Tools bolt to this last piece of a robot arm. Its front must follow ISO 9409-1-40-4-M6: 50 mm h8 outside, a 25 mm H7 recess, four M6 on a 40 circle at 45°, and a 6 mm H7 pin hole on that circle at 0°. Tools reach up to 6 mm into the recess. Behind it is a gear unit's output face, 40 mm across. It has an 11 mm centring bore, eight M3 threads on an 18 circle starting at 0°, and a 3 mm pin hole at radius 16.5, at 180°. The bore opens into the gear's grease, which the flange must shut in. The gear gives 23 N m at peak, and the tool can bend the joint with 51 N m. Tools are changed often, in oily, dusty air. The setter needs a zero mark on the rim at 90°. We need 300 a year.

The standard fixes the front and the gear fixes the back; the design lies between them. The gear's screws sit on so small a circle that their heads fall inside the 25 mm recess. It is therefore 9.5 mm deep: 3 for the heads, and 6.5 free for the tool's spigot.

Under the heads, 3.5 mm of metal remains, which makes the flange 13 thick. The M6 threads go right through it and end at the gear's face, so tool screws may reach at most 12 mm into the flange: one that passes 13 strikes the gear and leaves the tool loose. C45 suits that thin floor and threads that are used often.

Eight M3 at about 3 kN hold 8 × 3000 × 0.15 × 0.009 = 32 N m by friction, above the 23 peak. Bending adds 51 / (8 × 0.02) = 320 N to a screw on average, and about 420 N to the farthest.

Face, rim and recess are turned in one chucking, so tools run true. A 10.96 mm pilot, 3 long, centres the back. Liquid gasket round the pilot shuts in the grease and leaves the clamped face dry. The two pin holes are reamed, a 2 mm dot marks zero, and the flange is blackened.

The model, in CadQuery:

```python
"""Tool flange."""

import cadquery as cq

LEAD_IN = 0.6  # chamfer on seats and spigots
SLIP = 0.04  # what a spigot is under its bore
CLEAR = {3: 3.4, 4: 4.5, 5: 5.5, 6: 6.6, 8: 9, 10: 11, 16: 18}

GEAR_OUT_PCD, GEAR_OUT_SCREW, GEAR_OUT_COUNT = 18, 3, 8
GEAR_DOWEL_D, GEAR_DOWEL_R = 3, 16.5
FLANGE_D, FLANGE_T, FLANGE_RECESS, FLANGE_PCD, FLANGE_PILOT = 50, 13, 25, 40, 11  # ISO 9409-1-40-4-M6
FLANGE_SINK = 9.5  # the recess is 6.5 deep above its screws' heads

C = LEAD_IN

spigot = (
    cq.Workplane("XY", origin=(0, 0, -FLANGE_T))
    .circle((FLANGE_PILOT - SLIP) / 2)
    .extrude(-3)
    .faces("<Z")
    .chamfer(C)
)

# axis 6's zero
dot = cq.Workplane("XZ", origin=(0, FLANGE_D / 2, 3 - FLANGE_T)).circle(2 / 2).extrude(1)

result = (
    cq.Workplane("XY")
    .circle(FLANGE_D / 2 - 0.01)
    .extrude(-FLANGE_T)
    .edges("%CIRCLE")
    .chamfer(C)
    .union(spigot)
    # recess
    .faces(">Z")
    .workplane(origin=(0, 0, 0))
    .hole(FLANGE_RECESS, FLANGE_SINK)
    .faces(">Z")
    .edges(cq.selectors.RadiusNthSelector(0))
    .chamfer(C)
    # tool screws and dowel
    .faces(">Z")
    .workplane(origin=(0, 0, 0))
    .polarArray(FLANGE_PCD / 2, 45, 360, 4)
    .hole(6)
    .pushPoints([(FLANGE_PCD / 2, 0)])
    .hole(6)
    # reducer screws and dowel
    .polarArray(GEAR_OUT_PCD / 2, 0, 360, GEAR_OUT_COUNT)
    .hole(CLEAR[GEAR_OUT_SCREW])
    .pushPoints([(-GEAR_DOWEL_R, 0)])
    .hole(GEAR_DOWEL_D)
    .cut(dot)
)
```
